Front shell of an LC fibre plug: it guides a sprung ferrule, locks in the socket and releases under a finger. Positions in mm from the nose face, heights from the axis.

- Socket (IEC 61754-20): nose 4.47 square, R0.4, to 12.1; front bore 3.1, 3.4 deep; latch root from 1.2, 3.4 high, 3.2 wide; catch at 8.6, 4.3 wide; arm behind it 2.3 wide.
- Ferrule holder: 2.5 hexagon, kept from turning, sliding 1.1; front cone 1.9 across at 3.6, 2.8 at 4.05. Spring 2.55 across.
- Rear body: 2.8 square spigot from 8.7, with side barbs at 8.7 to 9.6, 1.5 tall, 0.3 to 0.5 proud. Its block starts at 13.75, and at 12.25 below height -1.35.
- Release hook above: underside 6.0 high at 12.5, 6.8 from 13.3 to 14.
- 50 N cable pull plus 5.6 N spring; release within 10 N; 200 matings.
- 320,000 a year.

The latch decides the material. It must flex at every mating and every release, and spring back, so the shell is moulded in acetal. The latch is 0.75 mm thick, rises at 13° from a rounded root, and carries two ears with square rear faces at 8.6. Pressed 15.7°, the ears drop from 4.65 mm to 3.4 mm or less, at least level with the root, and clear the socket. The strain is estimated at 3%; that and the 50 N pull are still to be tested.

The rear body's barbs snap into side windows 0.9 mm long and 1.8 tall. A closed square would barely spread over them, so a slit about 1 mm wide runs along the underside, from its rear end forward to 5.6.

Inside are a conical seat and a hexagonal guide, 2.65 mm across flats. The mould splits sideways, so the gap under the latch and the windows open along the pull, with a core from each end. The gate sits in a 0.3 mm recess, and its stub can't rub in the socket.

The model, in FreeCAD:

```python
"""Housing."""

import FreeCAD as App
import Part
from FreeCAD import Vector
from math import radians, tan

DRAFT, PLAY = 0.6, 0.15  # degrees on cores, and clearance over a moulding's 0.1 tolerance
NOSE, NOSE_R, NOSE_CHAMFER, FRAME_L = 4.47, 0.4, 0.15, 12.1
BORE_D, BORE_L = 3.1, 3.4
ROOT_Z, ROOT_TOP, ROOT_W, ARM_W, EAR_W = 1.2, 3.4, 3.2, 2.3, 4.3
CATCH_Z = 8.6
HOUSING_L = 13.6
HINGE_Z = 3.2
HINGE_T = 0.75
LATCH_ANGLE = 13
EAR_RAMP, RIB_RAMP, RIB_H, KNEE_Z = (6.8, 8.2), (6.8, 7.4), 0.3, 12.2
LATCH_TIP = [(13.2, 6), (13.4, 6.6), (13.9, 6.6), (14.1, 5.9)]
WINDOW_Z, WINDOW_L, WINDOW_H, TONGUE_Y = 8.7, 0.9, 1.8, -1.2
GATE_Z, GATE_L, GATE_DEPTH = 4, 1.4, 0.3  # keeps the gate's stub under the face that slides in the port
ROOM, ROOM_R, THROAT_D, SLIT_W, SLIT_L = 3.05, 0.8, 2.1, 1, 8  # inside of the housing
HEX_AF = 2.5
BOSS_D = 1.9
CONE_Z = 3.6
SEAT_Z = WINDOW_Z  # the spring bears on the spigot's end, so the barbs stand on its full wall
Z_AXIS = Vector(0, 0, 1)


def taper(length):
    """What a diameter gains by draft over that length."""
    return 2 * length * tan(radians(DRAFT))


def latch(z, up=0):
    """A point of the latch's outline, that far above its underside."""
    return z, ROOT_TOP - HINGE_T + (z - HINGE_Z) * tan(radians(LATCH_ANGLE)) + up


def plate(outline, width):
    """A plate of that width, centred across x, from (z, y) corners."""
    points = [Vector(-width / 2, y, z) for z, y in outline]
    return Part.Face(Part.makePolygon(points + points[:1])).extrude(Vector(width, 0, 0))


def wedge(width, bottom, top, y, length):
    """A bar along y, that wide at its bottom and wider by draft at its top."""
    wide = width + taper(top - bottom)
    points = [Vector(-width / 2, y, bottom), Vector(width / 2, y, bottom),
              Vector(wide / 2, y, top), Vector(-wide / 2, y, top)]
    return Part.Face(Part.makePolygon(points + points[:1])).extrude(Vector(0, length, 0))


def housing_bore():
    return Part.makeCone((BORE_D + taper(BORE_L)) / 2, BORE_D / 2, BORE_L)


def housing_room():
    """Conical seat, hexagon guide and spigot's room, and the slit that lets the walls spread over the barbs."""
    step = SEAT_Z - PLAY
    corners = ROOM - taper(HOUSING_L - SEAT_Z + 2 * PLAY)
    cone_start = CONE_Z + (THROAT_D - BOSS_D) / 2
    cone_end = CONE_Z + (corners - BOSS_D) / 2
    seat = Part.makeCylinder(THROAT_D / 2, cone_start - BORE_L, Vector(0, 0, BORE_L)).multiFuse([
        Part.makeCone(THROAT_D / 2, corners / 2, cone_end - cone_start, Vector(0, 0, cone_start)),
        Part.makeCylinder(corners / 2, step - cone_end, Vector(0, 0, cone_end))])
    guide = seat.rotated(Vector(), Z_AXIS, 90)  # seam on a flat of the hexagon
    flats = wedge(HEX_AF + PLAY, BORE_L, step, -NOSE, 2 * NOSE)
    for angle in (30, 90, 150):
        guide = guide.common(flats.rotated(Vector(), Z_AXIS, angle))

    depth = HOUSING_L - step
    straight = ROOM - 2 * ROOM_R
    bar = wedge(ROOM - taper(depth), step, HOUSING_L, -straight / 2, straight)
    corner = Part.makeCone(ROOM_R - taper(depth) / 2, ROOM_R, depth,
                           Vector(straight / 2, straight / 2, step), Z_AXIS, 90)
    spigot_room = bar.multiFuse([bar.rotated(Vector(), Z_AXIS, 90)]
                                + [corner.rotated(Vector(), Z_AXIS, angle) for angle in (0, 90, 180, 270)])
    spigot_room = spigot_room.removeSplitter()

    slit = wedge(SLIT_W, HOUSING_L - SLIT_L, HOUSING_L, -NOSE / 2, NOSE / 2)
    return guide.fuse(spigot_room).fuse(slit).removeSplitter()


root = [latch(HINGE_Z), (HINGE_Z, NOSE / 2), (ROOT_Z, NOSE / 2), (ROOT_Z, ROOT_TOP - NOSE_CHAMFER),
        (ROOT_Z + NOSE_CHAMFER, ROOT_TOP), (HINGE_Z, ROOT_TOP)]
catch = [latch(CATCH_Z, HINGE_T), latch(CATCH_Z)]
arm = [latch(RIB_RAMP[0]), latch(RIB_RAMP[0], HINGE_T), latch(RIB_RAMP[1], HINGE_T + RIB_H), *LATCH_TIP, latch(KNEE_Z)]
housing = Part.makeBox(NOSE, NOSE, HOUSING_L, Vector(-NOSE / 2, -NOSE / 2, 0))
housing = housing.makeFillet(NOSE_R, [e for e in housing.Edges if e.BoundBox.ZLength > HOUSING_L / 2])
housing = housing.makeChamfer(NOSE_CHAMFER, [e for e in housing.Edges if e.BoundBox.ZMax < 0.01])
for width, outline in ((ROOT_W, root + catch),  # the latch's root and its blade, which bends
                       (ARM_W, arm),
                       (EAR_W, [latch(EAR_RAMP[0]), latch(EAR_RAMP[1], HINGE_T), *catch])):  # ears that catch in the adapter
    housing = housing.fuse(plate(outline, width)).removeSplitter()

# the hinge's round root, the snap windows, the notch for the rear body's tongue, and the gate's recess
hinge_r = (ROOT_TOP - HINGE_T - NOSE / 2) / 2
openings = [
    Part.makeCylinder(hinge_r, 2 * NOSE, Vector(-NOSE, NOSE / 2 + hinge_r, HINGE_Z), Vector(1, 0, 0)),
    Part.makeBox(2 * NOSE, WINDOW_H, WINDOW_L, Vector(-NOSE, -WINDOW_H / 2, WINDOW_Z)),
    Part.makeBox(2 * NOSE, NOSE, NOSE, Vector(-NOSE, TONGUE_Y - NOSE, FRAME_L)),
    plate([(GATE_Z - GATE_L / 2, -NOSE / 2), (GATE_Z + GATE_L / 2, -NOSE / 2),
           (GATE_Z + GATE_L / 2 - GATE_DEPTH, -NOSE / 2 + GATE_DEPTH),
           (GATE_Z - GATE_L / 2 + GATE_DEPTH, -NOSE / 2 + GATE_DEPTH)], 2 * NOSE),
]

result = housing.cut(openings).cut(housing_bore()).cut(housing_room()).removeSplitter()
Part.show(result)
```
